In a turnstile, a spring has to press a roller against a cam on the rotor's shaft, and this lever joins the two; 400 a year. Take x and y from the lever's pivot. It swings through 12° on a bought flanged bush, 16 mm outside and 12 mm long, millions of times. The roller has an M8 stud and at rest its centre is at (-8.1, -80). The shaft's centre is at (-42, -80), and its nut turns within 17.3 mm of that centre at the lever's own level. The spring's hook is of 4 mm wire and acts at (60, -1), pulling toward -y with 334 N at rest and 470 N at full swing. It's dry inside the cabinet.

Spring and roller lie at right angles about the pivot, so this is a bell crank. It is flat and can be cut from one plate: 9.53 mm mild steel, laser-cut, drilled and zinc plated. The bush is pressed in, so its hole is reamed to 16 H7 after plating. The bush does the sliding, so the lever needs no hardening.

Both arms are 20 mm wide. At full swing the spring gives 470 N x 60 mm = 28 N·m, which makes at most 44 MPa in a 20 x 9.53 mm section, far below yield at 235 MPa. That leaves room for fatigue over millions of swings.

The eye round the bush is 26 mm across, with 5 mm of wall, and a 5 mm radius eases the inner corner between the arms. The roller's end is rounded to 10 mm and clears the shaft's nut by more than 6 mm. The holes for stud and hook are both 8 mm.

The model, in OpenSCAD:

```openscad
// Follower lever.

$fn = 96;

CAM_LOW = 23;
CAM_HIGH = 41;
CAM_HOLLOW = 11;
POST_COLLAR = 24;
BUSH_D = 16;
ROLLER_D = 19;
LEVER_T = 9.53;
LEVER_AT = [42, 80];
LEVER_W = 20;
SPRING_ARM = 60;
eps = 0.01;

function polar(r, angle) = r * [cos(angle), sin(angle)];

// Centre of the arc through three points
function arc_centre(p, q, s) =
    let (a = q - p, b = s - p, d = 2 * (a.x * b.y - a.y * b.x))
    p + [b.y * (a * a) - a.y * (b * b), a.x * (b * b) - b.x * (a * a)] / d;

// One flank of the cam, from the middle of a hollow to the tip of a lobe; x and y are from the shaft's centre here.
cam_flank = [
    polar(CAM_LOW, 0),
    polar((CAM_LOW + CAM_HIGH) / 2, 30),
    polar(CAM_HIGH, 60)
];

// The hollow's rounding touches the flanks on both sides of the x axis
centre = arc_centre(cam_flank[0], cam_flank[1], cam_flank[2]);
flank_r = norm(cam_flank[0] - centre);
hollow_x = centre.x + sqrt(pow(flank_r + CAM_HOLLOW, 2) - pow(centre.y, 2));
ROLLER_X = hollow_x - CAM_HOLLOW + ROLLER_D / 2;

ROLLER_ON_LEVER = [ROLLER_X - LEVER_AT.x, -LEVER_AT.y];
HOOK_ON_LEVER = [SPRING_ARM, -1];

module bell_crank(roller, arm, hooks) {
    difference() {
        linear_extrude(LEVER_T) {
            circle(d = POST_COLLAR + 2);
            // Both arms, with the inner corner between them rounded
            offset(r = -5) offset(delta = 5)
                for (end = [roller, [arm, 0]])
                    hull() {
                        circle(d = LEVER_W);
                        translate(end) circle(d = LEVER_W);
                    }
        }
        translate([0, 0, -eps])
            cylinder(d = BUSH_D, h = LEVER_T + 2 * eps);
        for (p = concat([roller], hooks))
            translate([p.x, p.y, -eps])
                cylinder(d = 8, h = LEVER_T + 2 * eps);
    }
}

bell_crank(ROLLER_ON_LEVER, SPRING_ARM + 2, [HOOK_ON_LEVER]);
```
